In a dancing toy robot, one leg must swing back as the other swings forward. This piece links them inside the pelvis and passes on the force of a centring spring. Datum: its vertical pivot axis, at the height of the leg pins.

- Turns on an 8 mm nylon journal, between a shoulder 2.2 mm above and a floor 6.2 mm below.
- Each thigh has a 7.5 mm round pin pointing inward, to 12.1 mm from the pivot axis. It thickens beyond 16.7 mm. The pins swing ±17° about an axis 11 mm above.
- The spring lies crosswise, centred 14 mm in front. It is 8 mm in diameter, 12 mm long at rest, and pushes with 8 to 24 N. Its fixed stops leave a gap 4.6 mm high for this piece.
- The pelvis narrows downward. At 2 mm below the datum its inside is about 19 mm from the axis in front, and 18 mm toward the rear corners.
- A forced leg puts 245 N on each pin.
- Runs indoors for the toy's life; 100,000 needed yearly.

Acetal slides well on the nylon journal and on the pins, and one flat moulding does the whole job. The plate is 4 mm thick, which leaves 0.3 mm above and below in the spring stops' gap. A hub 11.8 mm across lengthens the bearing to 7.8 mm. Its 0.2 mm of play still lets the plate tilt by 1.5°, or 0.45 mm at the prong tips, so these can touch the stops. The pins and the spring push within the bearing's length and do not tip the plate.

Each end is a fork. Its tines end in 2.4 mm radii, 14.5 mm from the pivot and 7.9 mm apart, so a pin has 0.4 mm of play. The rounds let the fork turn about 12° round a pin without jamming. A forced leg bends a tine with 245 × 3.3 = 810 N mm. At its root the tine is about 5.9 mm deep and 4 mm high, which gives 35 MPa.

Two prongs, 12 mm apart, hold the spring. Whichever way the rocker turns, one of them compresses it against the far stop. The tines are bevelled underneath to clear the pelvis, and so are the prong tips, by up to 1 mm. Square tips would pass only about 0.1 mm above its sloping inside at full swing, and the piece can sink 0.3 mm, so they would rub. The bevelled ones pass about 1 mm above it, while sinking and tilt together take at most 0.3 + 0.45 = 0.75 mm.

CAD program (build123d, mm):

```python
"""Hip rocker."""

import math
from build123d import *

WALL = 1.8
DRAFT = 1.0
FAR = 60  # wider than the piece
LEAD = 0.3
HIP = (0, 124)
ROCKER_DROP, ROCKER_PIN, ROCKER_ARM, ROCKER_PIVOT, ROCKER_WIDE, ROCKER_THICK = 11, (7.5, 10.5), 14.5, (8, 5), 21, 4.0  # a pin's tip and root; the pivot and its spigot
HIP_SPRING, HIP_SPRING_Y = dict(wire=0.9, outer=8, active_coils=3.5, free_length=13.5, fitted_length=12), -14
TORSO = [(105, 11, 9, 8, 0.66), (109, 18.8, 20, 17, 0.68), (116, 21.4, 27.5, 22, 0.72), (127, 21.5, 31.5, 25, 0.74), (139, 31, 34.5, 27, 0.68), (151, 35.5, 37, 28, 0.68),
    (165, 42, 40, 29, 0.74), (180, 40.3, 41, 29, 0.8), (193, 40.3, 37.5, 28, 0.8), (203, 38.5, 29, 23, 0.78), (207, 32, 18, 17, 0.76)]
TOP = Plane.XY


def tan(degrees):
    return math.tan(math.radians(degrees))


def polar(centre, radius, degrees):
    return (centre[0] + radius * math.cos(math.radians(degrees)), centre[1] + radius * math.sin(math.radians(degrees)))


def both(half):
    """A symmetric outline from its right half."""
    return [*half, *((-p[0], *p[1:]) for p in reversed(half) if p[0])]


def sketch(points, inset=0.0, r=0.0, height=0.0):
    """The edges of a polygon, moved inward by inset; a corner is rounded by its third number, or by r."""
    if sum(a[0] * b[1] - a[1] * b[0] for a, b in zip(points, [*points[1:], points[0]])) < 0:
        points = points[::-1]
    spots, bends = [Vector(p[0], p[1], height) for p in points], []
    for k, p in enumerate(spots):
        a, b = (p - spots[k - 1]).normalized(), (spots[(k + 1) % len(spots)] - p).normalized()
        turn = math.atan2(a.cross(b).Z, a.dot(b))
        p = p + Vector(-a.Y - b.Y, a.X + b.X) * (inset / (1 + a.dot(b)))
        radius = (points[k][2] if len(points[k]) > 2 else r) * (abs(turn) > 1e-3)
        radius = radius and max(radius - inset * math.copysign(1, turn), 0.2)
        reach = radius * abs(math.tan(turn / 2))
        bends.append((p - a * reach, a, p + b * reach, radius))
    edges = []
    for (start, way, end, radius), after in zip(bends, [*bends[1:], bends[0]]):
        edges += [Edge.make_tangent_arc(start, way, end)] if radius else []
        edges += [Edge.make_line(end, after[0])] if (after[0] - end).length > 1e-6 else []
    return edges


def turned(plane, at, profile):
    """A profile (radius, height; a third number rounds that corner) revolved about the plane's normal."""
    face = Plane.XZ.location * Face(Wire(sketch(profile)))
    return plane.location * Pos(at) * Solid.revolve(face, 360, Axis.Z)


def post(plane, at, d, start, end, draft=0.0, lead=0.0):
    """A round post of diameter d at start, narrowing by draft toward end, where lead chamfers it."""
    tip, back = d / 2 - abs(end - start) * tan(draft), math.copysign(lead, end - start)
    return turned(plane, at, [(0, start), (d / 2, start), *([(tip, end - back)] if lead else []), (tip - lead, end), (0, end)])


def bore(d, start, end, at=(0, 0), plane=TOP):
    """A straight hole with a lead-in at start."""
    way = math.copysign(1, end - start)
    return turned(plane, at, [(0, start - way), (d / 2 + LEAD, start - way), (d / 2 + LEAD, start), (d / 2, start + way * LEAD), (d / 2, end), (0, end)])


def fuse(*solids):
    """Adds features to the piece being built."""
    add(list(solids))


def cut(*solids):
    add(list(solids), mode=Mode.SUBTRACT)


ROCKER_AT = polar(HIP, ROCKER_DROP, 270)

tip, root, half, (near, far) = 2.4, ROCKER_ARM - 3.3, HIP_SPRING["fitted_length"] / 2, (HIP_SPRING_Y + s * HIP_SPRING["outer"] / 2 for s in (1, -1))
tine = (ROCKER_PIN[0] + 0.4) / 2 + tip
prong = [(half, near + 0.4), (half, far + 0.4), (half + 1.2, far + 0.4), (half + 3, -ROCKER_WIDE / 2 - 0.6)]
with BuildPart() as p:  # its forks hold a pin of each thigh, so that one leg goes back as the other goes forward; two prongs hold the centring spring
    with BuildSketch():
        Polygon(*both([*prong, (root - 0.6, -ROCKER_WIDE / 2), (ROCKER_ARM + 0.6, 0.3 - tine - tip), (ROCKER_ARM + 0.6, tine + tip - 0.3), (root - 0.6, ROCKER_WIDE / 2)]), align=None)
        with GridLocations(2 * (root + 5), 1, 2, 1):
            RectangleRounded(10, ROCKER_PIN[0] + 1.1, 1, mode=Mode.SUBTRACT)
        with GridLocations(2 * ROCKER_ARM, 2 * tine, 2, 2):
            Circle(tip)
    extrude(amount=ROCKER_THICK / 2, both=True)
    fuse(post(TOP, (0, 0), ROCKER_PIVOT[0] + 3.8, 0, TORSO[0][0] + WALL + 0.4 - ROCKER_AT[1], DRAFT))
    bevel = [(ROCKER_ARM + 1.4, -ROCKER_THICK / 2 - 0.5), (ROCKER_ARM + 5, 1), (ROCKER_ARM + 5, -ROCKER_THICK)]  # the tines clear the pelvis
    prong_bevel = [(-far - 1.2, -ROCKER_THICK / 2 - 0.5), (2.5 - far, 0), (2.5 - far, -ROCKER_THICK)]  # and so do the prongs' tips at full swing
    cut(bore(ROCKER_PIVOT[0] + 0.2, ROCKER_THICK / 2, -10), turned(TOP, (0, 0), bevel) & Pos(-FAR / 2, -ROCKER_WIDE / 2, -5) * Solid.make_box(FAR, ROCKER_WIDE, 10),
        turned(TOP, (0, 0), prong_bevel))

result = p.part
```
